Back half of a posable toy robot's upper arm, the same piece left and right: 400,000 a year. It joins for good to a front half along the plane of the arm; how is yours to specify for both. The arm carries about 55 g of forearm and accessory, and must hold its pose.

Origin: middle of the elbow axis.

- Shoulder sleeve, 28 diameter, faces you 19 up. Its seat: 14.3 neck bore, 19.8 flange room from 1.8 to 4.2 deep, 10.3 bore from 4.5 to 6.7 for an 8 × 1.5 O-ring, then 8.3 to 8.7.
- Elbow knuckle: barrel 13 diameter and 9.2 wide, with 8 mm stubs to ±10 and 8 × 1.5 O-rings at ±7.35.
- The forearm clears a radius of 6.9 within ±10.3, and 9.6 from ±12.8 to ±17.6. Its lug, 7 to 9.6 behind the axis and 6 up, must stop on you about 4.5° past straight.

There is little room for screws between the two joints, and nothing inside needs service, so the halves are welded ultrasonically. ABS welds well. The front half gets a melting ridge and two 1.5 mm pins; this half gets 1.6 mm holes for the pins, and a groove 0.7 mm wide and 0.2 deep that the melt fills.

On top stands half a trunnion with a 14 mm neck, 19 mm flange and 8 mm stub for the shoulder's ring. Below, the knuckle's stubs turn in 8.3 mm half bores, and 10.3 mm seats squeeze its rings.

The tube between grows from 25.4 to 27 mm toward the sleeve and is hollow, with 1.6 mm walls. Its underside, just above the elbow barrel, is the face on which the forearm's lug stops. It rises from 6.6 mm above the elbow axis at the middle to 6.8 at its outer edge, which stops the lug at 4.6° past straight. The slope gives the mould 0.9° of draft along the middle and less toward the sides, down to none at the seam. An edge at 7.0 would stop it late, at 5.4° instead of 4.5°.

Discs of 18.4 mm close the elbow's ends inside the forearm's 9.6 mm radius. Their slots and dimples face sideways, so two slides form them.

The model, in FreeCAD:

```python
"""Upper arm back. From the middle of the elbow axis, x runs along that axis, y up the arm and z forward."""

import math

import FreeCAD as App
import Part
from FreeCAD import Vector

WALL, DRAFT, PIN_DRAFT, CROWN = 1.6, 1.0, 0.6, 55.0  # bosses hang from the height CROWN
NECK_D = 14.0
FLANGE_D = 19.0
JOINT_PLAY = 0.15
ARM_RING = (8.0, 1.5)
SQUEEZED = 0.77
RING_FROM = 4.8
GROOVE_WIDE = 1.25


def flip(points):
    return [(-p[0], *p[1:]) for p in points]


def pair(*outlines):
    """Each outline and its mirror image."""
    return [o for points in outlines for o in (points, flip(points))]


def rect(x0, x1, y0, y1):
    return [(x0, y0), (x1, y0), (x1, y1), (x0, y1)]


def stroke(a, b, width):
    """A bar of that width from a to b."""
    a, b = Vector(*a), Vector(*b)
    side = Vector(a.y - b.y, b.x - a.x, 0).normalize() * (width / 2)
    return [(p.x, p.y) for p in (a - side, b - side, b + side, a + side)]


UPPER_ARM = 19.0
ARM_D, BARREL_D, DISC_D, DISC_X, KNUCKLE_HALF = (25.4, 27.0), 13.0, 18.4, (13, 17.2), 4.6  # the elbow axis is the origin
DISC_SLOT, DISC_DIMPLE = (5.6, 40.0), 4.8  # the slot's half length and slant, and the dimples' distance from the axis
WELD_PINS = [(-10.6, 12.6), (10.6, 12.6)]
WELD_GROOVE = (0.7, 0.2)
WELD_LINES = [((3.2, 26), (3.2, 22.4)), ((5.8, 21.6), (5.8, 18.4)), ((6.4, 17.8), (12, 17.7)), ((12.6, 17.2), (12, 9)), ((0.5, 7.5), (15.6, 8.1)),
              ((16.1, 7.4), (16.2, 1.4)), ((16.2, -1.4), (16.1, -7.4)), ((15.6, -8.1), (13.6, -8.1)), ((13, -7.6), (11.6, -6)), ((11, -5.8), (5.6, -5.8))]


def outline(points, z=0.0, inset=0.0, r=0.0):
    """A closed wire at height z through counterclockwise points, moved in by inset, with its corners rounded."""
    n = len(points)
    at = [Vector(p[0], p[1], z) for p in points]
    way = [(at[(k + 1) % n] - at[k]).normalize() for k in range(n)]
    turn = [way[k - 1].getAngle(way[k]) for k in range(n)]
    at = [at[k] + Vector(0, 0, 1).cross(way[k - 1] + way[k]) * (inset / (1 + way[k - 1].dot(way[k]))) for k in range(n)]
    radii = [p[2] if len(p) > 2 else r for p in points]
    reach = [(q - inset) * math.tan(t / 2) if q else 0.0 for q, t in zip(radii, turn)]
    fit = [min(1, 0.9 * (at[(k + 1) % n] - at[k]).Length / (reach[k] + reach[(k + 1) % n] or 1e-9)) for k in range(n)]
    reach = [reach[k] * min(fit[k - 1], fit[k]) for k in range(n)]
    edges = []
    for k in range(n):
        enter, leave, onward = at[k] - way[k - 1] * reach[k], at[k] + way[k] * reach[k], (k + 1) % n
        if reach[k]:
            middle = at[k] + (way[k] - way[k - 1]).normalize() * (reach[k] * math.tan(turn[k] / 4))
            edges.append(Part.Arc(enter, middle, leave).toShape())
        edges.append(Part.LineSegment(leave, at[onward] - way[k] * reach[onward]).toShape())
    return Part.Wire(edges)


def taper(height, draft=DRAFT):
    return abs(height) * math.tan(math.radians(draft))


def pad(points, z0, z1, r=0.0, draft=DRAFT, inset=0.0):
    """A drafted block that narrows from z0 to z1."""
    if not draft:
        return Part.Face(outline(points, z0, inset, r)).extrude(Vector(0, 0, z1 - z0))
    return Part.makeLoft([outline(points, z0, inset, r), outline(points, z1, inset + taper(z1 - z0, draft), r)], True, True)


def pin(x, y, d, z0, z1):
    return Part.makeCylinder(d / 2, z1 - z0, Vector(x, y, z0))


def turned(profile, start=Vector(0, 0, 0), way=Vector(0, 1, 0)):
    """A profile of (radius, length) corners revolved about the line from start along way."""
    section = Part.Face(outline(profile))
    # The seam lies at the bottom, away from the half that is kept
    section.Placement = App.Placement(start, App.Rotation(Vector(0, 1, 0), way) * App.Rotation(Vector(0, 1, 0), 90))
    return section.revolve(start, way, 360)


def upper(shape):
    """What lies above the parting plane."""
    return shape.common(Part.makeBox(80, 80, 40, Vector(-40, -40, 0)))


def boss(place, d):
    """A boss that hangs from the crown; a place (x, y, x, y) ties it to the wall at the second point."""
    a, b = Vector(*place[:2]), Vector(*place[2:])
    a = a + (a - b).normalize() * (d / 2)
    return pad(stroke((a.x, a.y), place[2:], d), CROWN, -3, 0.45 * d, draft=PIN_DRAFT, inset=-taper(CROWN, PIN_DRAFT))


def groove(ring):
    """Radius of the stub and of the seat for an O-ring, and how far from the joint's face its groove ends."""
    bore, cord = ring
    return bore / 2, bore / 2 + SQUEEZED * cord, RING_FROM + GROOVE_WIDE * cord


def trunnion(start, way, ring):
    """Half of the neck, flange and O-ring stub of a friction joint, from the face at start."""
    neck, flange, (stub, seat, end) = NECK_D / 2, FLANGE_D / 2, groove(ring)
    return upper(turned([(0, -1), (neck, -1), (neck, 1.8), (flange, 1.95), (flange, 3.6), (seat - 0.25, 3.9), (seat - 0.25, RING_FROM - 0.05),
                         (stub, RING_FROM), (stub, end + 1), (stub - 0.5, end + 1.5), (0, end + 1.7)], start, way))


def trunnion_core(start, way, ring):
    """The hollow of a trunnion."""
    neck, (stub, _, end) = NECK_D / 2 - 2.4, groove(ring)
    return turned([(0, -4), (neck, -4), (neck, 2.0), (stub - WALL, 2.2), (stub - WALL, end - 0.1), (0, end + 0.1)], start, way)


def other_half(shape):
    """A half shell mirrored to lie below the parting plane."""
    return shape.mirror(Vector(0, 0, 0), Vector(0, 0, 1))


def upper_arm_half(way):
    """The arm's tube with the swivel's trunnion on top and the elbow's barrel and discs below. Their slots slant up (1) or down (-1)."""
    (low, high), (inner, outer), barrel_r, disc = ARM_D, DISC_X, BARREL_D / 2, DISC_D / 2
    top, side = UPPER_ARM - 0.25, KNUCKLE_HALF + 0.2
    swivel = (Vector(0, UPPER_ARM, 0), Vector(0, 1, 0), ARM_RING)

    # The tube's underside stops the forearm's lug; the height of its rim sets the angle
    tube = upper(turned([(0, barrel_r + 0.1), (low / 2, barrel_r + 0.3), (high / 2, top - 0.2), (0, top + 0.1)]))
    solids = [trunnion(*swivel)]
    for s in (1, -1):
        solids += [upper(turned([(0, side), (barrel_r, side + 0.1), (barrel_r, inner - 2.5), (disc, inner), (disc, outer - 0.3, 1), (0, outer + 0.1)],
                                way=Vector(s, 0, 0))),
                   pad(rect(*sorted((s * (side + 0.3), s * 10.2)), 1, barrel_r + 1.5), 0, 5.6)]
    part = tube.multiFuse(solids).removeSplitter()

    room = turned([(0, barrel_r + 1.9), (low / 2 - WALL, barrel_r + 2.3), (high / 2 - WALL, top - WALL - 0.4), (0, top - WALL)])
    room = room.cut([boss((x, y, 2 * x, y), 3.2) for x, y in WELD_PINS])
    part = part.cut([room, trunnion_core(*swivel)])

    stub, ring = ARM_RING[0] / 2 + JOINT_PLAY, groove(ARM_RING)[1]
    for s in (1, -1):
        hollow = turned([(0, side - 1), (stub, side - 1), (stub, side + 1.4), (ring, side + 1.5), (ring, side + 3.6), (stub, side + 3.7),
                         (stub, inner - 0.5), (disc - 2.2, inner + 1), (disc - 2.2, outer - 1.9), (0, outer - 1.7)], way=Vector(s, 0, 0))
        slot = pad(rect(-0.6, 0.6, -2, DISC_SLOT[0]), s * (outer - 0.6), s * (outer + 1), 0.5, draft=0)
        # x, y and z of the slot's outline become y, z and x
        slot.Placement = App.Placement(Vector(0, 0, 0), App.Rotation(Vector(1, 1, 1), 120) * App.Rotation(Vector(0, 0, 1), -way * DISC_SLOT[1]))
        dimple = Part.makeCylinder(0.7, 2, Vector(s * (outer - 0.6), 0, DISC_DIMPLE), Vector(s, 0, 0))
        part = part.cut([hollow, slot, dimple])
    return part.removeSplitter()


wide, deep = WELD_GROOVE
part = upper_arm_half(1)
part = part.cut([pin(x, y, 1.6, -1, 2) for x, y in WELD_PINS])
part = part.cut([pad(stroke(*line, wide), -1, deep, draft=0) for line in pair(*WELD_LINES)])

result = other_half(part.removeSplitter())
Part.show(result)
```
